This part joins the ring magnet of a small permanent-magnet motor to its shaft and closes the magnetic path behind the poles.

What it has to meet, from the magnet's front face at z = 0:
- Magnet: neodymium ring, 24 mm bore, 29 mm outside, 17 mm long, eight poles, slid on from the front and glued with a 0.05 mm bond line. It must stop at z = 17 without a fixture.
- Shaft: 11.04 mm seat, ground, with a shoulder at z = 18 that the part is pressed against.
- The magnet turns in a 30 mm stator bore, so it must run true to the shaft.
- Torque 0.96 N m at peak, reversing; 5,000 rpm in bursts; about 100 degrees C.
- 2,000 pieces a year.

The field turns with the rotor, so the core sees an almost steady flux and can be solid steel; laminations would gain little. Free-cutting 11SMnPb30 is magnetic and quick to turn.

The outside is 23.9 mm, which leaves the 0.05 mm bond line under the magnet. The 11 mm H7 bore is pressed on the shaft with 0.04 mm of overlap. Between them stands 6.45 mm of steel. Half a pole is 4.7 mm wide at the magnet's bore, so the return path is wider than the flux that enters it.

At the rear a lip 1 mm thick and 25.5 mm across stands 0.75 mm above the magnet's bore and stops it at z = 17. The front edge is broken to lead the magnet on.

Seat and bore are turned in one chucking, because any offset between them would come straight out of the 0.5 mm air gap. Torque hardly loads the glue: 0.96 N m at 12 mm is 80 N over 1,280 mm², or 0.06 MPa. Heat does more. From 20 to 100 degrees C the core grows by 0.022 mm across and the magnet hardly at all. With glue set cold, that would stretch the ring by up to 0.09%, or some 140 MPa, and sintered neodymium breaks at about 80. So the glue is cured at 120 degrees C, and the warm core never strains the ring. On cooling the core pulls on the glue instead, so it has to be a toughened epoxy, still to be proved on cooled samples at peak torque.

CAD program (CadQuery, mm):

```python
"""Rotor core."""

import cadquery as cq

EDGE_BREAK = 0.3
STATOR_BORE = 30
SHEET_T = 0.5
SHEETS = 34
STACK = SHEETS * SHEET_T
ROTOR_SEAT_D = 11
MAGNET_T, AIR_GAP, GLUE_LINE, CORE_LIP_D, CORE_LIP_T = 2.5, 0.5, 0.05, 25.5, 1
MAGNET_BORE = STATOR_BORE - 2 * (AIR_GAP + MAGNET_T)
ROTOR_CORE_D = MAGNET_BORE - 2 * GLUE_LINE

result = (
    cq.Workplane("XY")
    .circle(ROTOR_CORE_D / 2)
    .extrude(STACK)
    .faces("<Z")
    .edges()
    .chamfer(EDGE_BREAK)
    .faces(">Z")
    .workplane()
    .circle(CORE_LIP_D / 2)
    .extrude(CORE_LIP_T)
    .faces(">Z")
    .workplane()
    .hole(ROTOR_SEAT_D)
    .edges(cq.selectors.RadiusNthSelector(0))
    .chamfer(EDGE_BREAK)
)
```
